- Two of these surround the ball of a toy robot's neck and hold the head's pose. Heights are from the ball's centre, in mm.
- Ball: 7.2, hard plastic, on a 4.4 stem that points down and tilts 16°.
- Head shells: two halves that close on the same plane as this pair. They form a 9.6 bore up to +1.7, open to the head's hollow above, with a 12.0 groove from −0.6 to +0.5.
- Floor under it: rises from −1.4 at the middle to −1.1 at radius 4.45. It is part of a hard lip that takes all pulls.
- Torque: the head weighs 0.33 N, 22 above the ball, and must stay put with the figure lying flat. The post bends at 540 N mm.
- 400,000 a year.

The head asks for 0.33 N × 22 mm = 7 N mm, and the lip below takes every pull, so the part can be a plain soft brake in moulded TPU.

The seat is a 6.8 mm sphere, 0.4 mm under the ball. It grips from the lower edge to 0.6 mm above the ball's middle. Higher up it opens to 7.4 mm and clears the ball, which keeps the torque far below what bends the post.

A flange 12 mm across fills the shells' groove and fixes the height. The body above it is 9.4 to 9.6 mm across and ends at 4.8 mm, so the wall over the ball is 1.1 mm. Split through the axis, the two halves are identical and come from one mould.

The part in CadQuery (millimetres):

```python
"""Neck socket half. About its ball's centre. It brakes the ball, and stands on the shells' lip.."""

import cadquery as cq

PLAY = 0.1  # a side, between pieces that locate or run on each other
PINCH = 0.4  # the elastomer seats (TPU, 90 Shore A) are this much smaller than their balls
NECK_BALL = 7.2
NECK_SOCKET = [(0, 4.8), (4.7, 4.5), (4.8, 0.6), (6, 0.5), (6, -0.6), (4.8, -0.7), (4.7, -0.95), (4.45, -1.1), (0, -1.4)]  # radius, height over the ball's centre
NECK_BAND = 0.6  # the socket grips from the lip to this far above the ball's middle


# An elastomer seat, open downward. It grips with a band, and is clear of the ball behind that.
grip = cq.Workplane("XY").sphere((NECK_BALL - PINCH) / 2)
clearance = (
    cq.Workplane("XY")
    .sphere(NECK_BALL / 2 + PLAY)
    .intersect(cq.Workplane("XY").workplane(offset=NECK_BAND).circle(NECK_BALL).extrude(NECK_BALL))
)

half = (
    cq.Workplane("XZ")
    .polyline(NECK_SOCKET)
    .close()
    .revolve(180, (0, 0), (0, 1))
    .cut(grip)
    .cut(clearance)
)

result = half
```
